A gearbox has an upright hollow shaft, 70 mm in the bore and 95 outside. A keyed solid shaft is pushed up into it from below and ends 16 mm under the hollow shaft's upper end. It has an M20 thread in its top, 42 mm deep. Design the piece that lets one M20 x 60 hexagon screw, with a 3.4 mm pair of lock washers, pull the solid shaft up and keep it there.

The screw is tightened to 55 kN. The gearbox and its cap leave a space 130 mm wide and 28 mm high above the hollow shaft's end, and everything turns inside it. The piece has to centre itself, since it is lowered into a recess and fitted by feel. Two go into each machine, 60 a year.

Height under the cap is the tight limit. A 10 mm rim, 3.4 mm of washers and a 12.5 mm screw head add up to 25.9 mm of the 28.

The plate is turned from C45 bar. Its rim is 90 mm across and bears on the hollow shaft's end at about 24 MPa under 55 kN. A spigot of 69.8 mm drops into the 70 mm bore and centres the plate, with a 1 mm chamfer to find it.

The spigot is 14 mm long, which also makes the plate 24 mm thick round the screw. It stops 2 mm short of the solid shaft, so the screw pulls against the hollow shaft's end and not against the shaft it is lifting. The bore is 22 mm. The screw still engages about 30 mm of thread, one and a half diameters.

The model, in CadQuery:

```python
"""End plate."""

import cadquery as cq

CLEAR = {4: 4.5, 5: 5.5, 6: 6.6, 8: 9, 10: 11, 12: 13.5, 16: 17.5, 20: 22}  # ISO 273 medium
LEAD_IN = 1
EDGE_BREAK = 0.5
SHAFT_D = 70
END_D = 90
END_T = 10
END_SPIGOT = (SHAFT_D - 0.2, 14)

bore, rim, spigot, low = CLEAR[20] / 2, END_D / 2, END_SPIGOT[0] / 2, -END_SPIGOT[1]

# An outline of (radius, height) points, revolved about Z.
result = (
    cq.Workplane("XZ")
    .polyline([(bore, low), (spigot - LEAD_IN, low), (spigot, low + LEAD_IN), (spigot, 0), (rim - EDGE_BREAK, 0), (rim, EDGE_BREAK),
               (rim, END_T - EDGE_BREAK), (rim - EDGE_BREAK, END_T), (bore, END_T)])
    .close()
    .revolve(360, (0, 0, 0), (0, 1, 0))
)
```
